A cable bundle 16 mm thick, in a slit rubber sleeve 3 mm thick and 28 mm long, rises through a robot's hollow turning joint and must be held fast where it comes out, so that the ±185° of twist stays in the loose length below. The holder sits on a flat cast post, 86 × 28 mm, its corners rounded to 10 mm, with two M6 threads 64 mm apart, and the bundle crosses midway between them, square to their line. One is used per robot, 1,500 a year, and it must come off for a harness change.

A saddle over the sleeve holds the bundle and lifts off with two screws, so the harness need not be threaded through anything. It is a strip of 2 mm DC01, 24 mm wide, laser-cut, folded over a mandrel and powder-coated.

The sleeve measures 16 + 2 × 3 = 22 mm outside. The saddle's room is 21.5 mm wide and high, so the rubber is squeezed by 0.5 mm and grips the cables without a metal edge on them. The sleeve stands out 2 mm at either side of the strip for the same reason.

Two flat ears bring the length to 84 mm, inside the post's 86. Square corners would stand out 2 mm past the post's rounded ones, where a hand or a cable can catch; rounded to 8 mm, the ears' corners lie 1 mm inside, more than the 0.75 mm that the strip can shift on its screws. Their 7.5 mm holes give the M6 screws room to find their threads after folding and coating. Inner bends have a 2 mm radius, equal to the sheet.

The part in build123d (millimetres):

```python
"""Branch clamp."""

import math
from build123d import *

SHEET = 2
BEND_RADIUS = 2
BOX_DEPTH = 156
BOX_HALF = 250
BOX_HIGH = 192
PANEL_Y = -178
PANEL_DEEP = 66
BUNDLE, BRANCH, LEADS = 25, 16, 12  # diameters of three cable bundles; this clamp holds the second
CLAMP_SPAN, CLAMP_WIDTH, LINING = 64, 24, 3
EAR_CORNER = 8  # keeps the ears inside the post's corners, which are rounded to 10
X, Y, Z = Vector(1, 0, 0), Vector(0, 1, 0), Vector(0, 0, 1)


def face(origin, way):
    """A face at origin that looks along way; its u runs along x, or along y if it looks along x."""
    way = Vector(way).normalized()
    u = Y if abs(way.X) > 0.99 else X
    return Plane(origin, u - way * u.dot(way), way)


def seat_on(plane, spots=((0, 0),), lift=0, turn=0):
    return [plane.location * Location((u, v, lift), (0, 0, turn)) for u, v in spots]


CLAMP_SCREWS = [(-CLAMP_SPAN / 2, 0), (CLAMP_SPAN / 2, 0)]


def outline(points):
    """A face in XY through (u, v) corners; a third figure rounds that corner."""
    edges, stops = [], []
    for k, p in enumerate(points):
        here = Vector(*p[:2])
        if len(p) < 3 or not p[2]:
            stops.append((here, None, here))
            continue
        back, on = ((Vector(*points[i % len(points)][:2]) - here).normalized() for i in (k - 1, k + 1))
        half = math.acos(back.dot(on)) / 2
        run = p[2] / math.tan(half)
        stops.append((here + back * run, here + (back + on).normalized() * (p[2] / math.sin(half) - p[2]), here + on * run))
    for (start, middle, end), (following, _, _) in zip(stops, stops[1:] + stops[:1]):
        if middle is not None:
            edges.append(Edge.make_three_point_arc(start, middle, end))
        if (following - end).length > 1e-6:
            edges.append(Edge.make_line(end, following))
    return Face(Wire(edges))


def rod(d, start, end, origin=(0, 0, 0), way=Z):
    return Solid.make_cylinder(d / 2, end - start, face(Vector(origin) + Vector(way) * start, way))


def through(plane, d, depth, spots):
    """Plain holes from a face into the piece that is being built."""
    add([at * rod(d, -depth, 0) for at in seat_on(plane, spots)], mode=Mode.SUBTRACT)


FOAM_SET = 2
BOX_FRAME = BOX_DEPTH - SHEET - FOAM_SET  # for another folded part in FOLD, not for this clamp
BOX_INSIDE = BOX_FRAME - SHEET
PANEL_FRONT = 112


def saddle_fold(bundle):
    d = bundle + 2 * LINING - 0.5  # it squeezes its rubber sleeve
    return [(-CLAMP_SPAN / 2 - 10, 0), (-d / 2, 0), (-d / 2, d), (d / 2, d), (d / 2, 0), (CLAMP_SPAN / 2 + 10, 0)]


FOLD = {
    "Connector box": [(-BOX_HALF, BOX_INSIDE), (-BOX_HALF, 0), (BOX_HALF, 0), (BOX_HALF, BOX_INSIDE)],
    "Connector plate": [(-BOX_HIGH / 2, -16), (-BOX_HIGH / 2, 0), (BOX_HIGH / 2, 0), (BOX_HIGH / 2, -16)],
    "Cable clamp": saddle_fold(BUNDLE),
    "Branch clamp": saddle_fold(BRANCH),
    "Motor lead clamp": saddle_fold(LEADS),
    "Elbow panel": [(PANEL_Y + PANEL_FRONT, PANEL_DEEP), (PANEL_Y, PANEL_DEEP), (PANEL_Y, -PANEL_DEEP), (4, -PANEL_DEEP), (4, 0), (98, 0)],
    "Zero mark plate": [(-12, 0), (20, 0), (20, 112)],
}


def fold_section(path):
    """The section of a sheet that is bent square at each corner of its underside."""
    under, over = [], []
    for k, p in enumerate(path):
        ways = [(Vector(*b) - Vector(*a)).normalized() for a, b in zip(path[max(k - 1, 0):k + 1], path[max(k, 1):k + 2])]
        far = Vector(*p) + sum((Z.cross(w) * SHEET for w in ways), Vector())
        radii = (0, 0) if len(ways) == 1 else (BEND_RADIUS + SHEET, BEND_RADIUS)[::round(ways[0].cross(ways[1]).Z)]
        under.append((*p, radii[0]))
        over.append((far.X, far.Y, radii[1]))
    return Plane.XZ * outline(under + over[::-1])


name = "Branch clamp"

with BuildPart() as clamp:
    extrude(fold_section(FOLD[name]), CLAMP_WIDTH / 2, both=True)
    upright = clamp.edges().filter_by(Axis.Z).group_by(Axis.X)
    fillet([*upright[0], *upright[-1]], EAR_CORNER)  # the strip's four corners
    through(Plane.XY.offset(SHEET), 7.5, SHEET, CLAMP_SCREWS)

result = clamp.part
```
